A screw deep inside a rotating part of a pool cleaner is reached through a hole in its underside, 10 mm above the pool floor. The hole needs a plug that keeps sand off the screw.

From the underside inward:

- a recess, 11.3 mm across and 1.2 mm deep
- a bore of 7.6 mm for the next 4.8 mm
- the bore then narrows slowly, to 7.0 mm at 31.6 mm depth
- the screw's head begins at 29.2 mm

The plug must lie flush, since dirt and stones pass under it. It turns at 70 rpm in chlorinated or salt water and carries no load but its own weight and a light scrape. Service staff push it in by thumb and pick it out with a small blade, several times in its life. There are two in a cleaner, 60,000 a year.

A plug that grips a smooth bore and comes out again wants a soft material, so it is moulded in TPE.

The head is 11 mm across and 1.2 mm thick: it fills the recess flush and leaves a 0.15 mm gap where a blade can get in. The shank is 7.68 mm, a light press in the 7.6 mm bore. Near its inner end a ring swells to 8.08 mm. That is almost 0.5 mm of squeeze, and it does most of the holding and sealing.

Beyond the ring the shank tapers to 6.9 mm, so it starts easily under a thumb. It is hollow from the inner end, about 4 mm across, which lets the ring give way on the way in and out. The whole plug is 7.5 mm long and stays well clear of the screw. The ring is soft enough to be stripped from a plain mould without slides.

CAD program (build123d, mm):

```python
"""Bung. Its shank and a soft ring grip in the impeller's hub."""

from build123d import *

BUNG_D, BUNG_HEAD_D, BUNG_HEAD_T = 7.6, 11, 1.2  # closes the way to the impeller's screw
ADD = Mode.ADD


def clockwise(points):
    return sum(a[0] * b[1] - a[1] * b[0] for a, b in zip(points, [*points[1:], points[0]])) < 0


def polygon(plane, points, r=0.0):
    with BuildSketch(plane) as sketch:
        Polygon(*(points[::-1] if clockwise(points) else points), align=None)
        if r:
            fillet(sketch.vertices(), r)
    return sketch.sketch


def turned(profile, mode=ADD, at=(0, 0)):
    """Revolves (r, z) points about the upright axis through at."""
    revolve(polygon(Plane((*at, 0), (1, 0, 0), (0, -1, 0)), profile), Axis((*at, 0), (0, 0, 1)), mode=mode)


r, t = BUNG_D / 2 + 0.04, BUNG_HEAD_T
ring = [(r, t + 3.5), (r + 0.2, t + 3.9), (r - 0.4, t + 6.3)]
with BuildPart() as part:
    turned([(0, 0), (BUNG_HEAD_D / 2, 0), (BUNG_HEAD_D / 2, t), (r, t), *ring, (2.1, t + 6.3), (1.9, t + 0.4), (0, t + 0.4)])

result = part.part
```
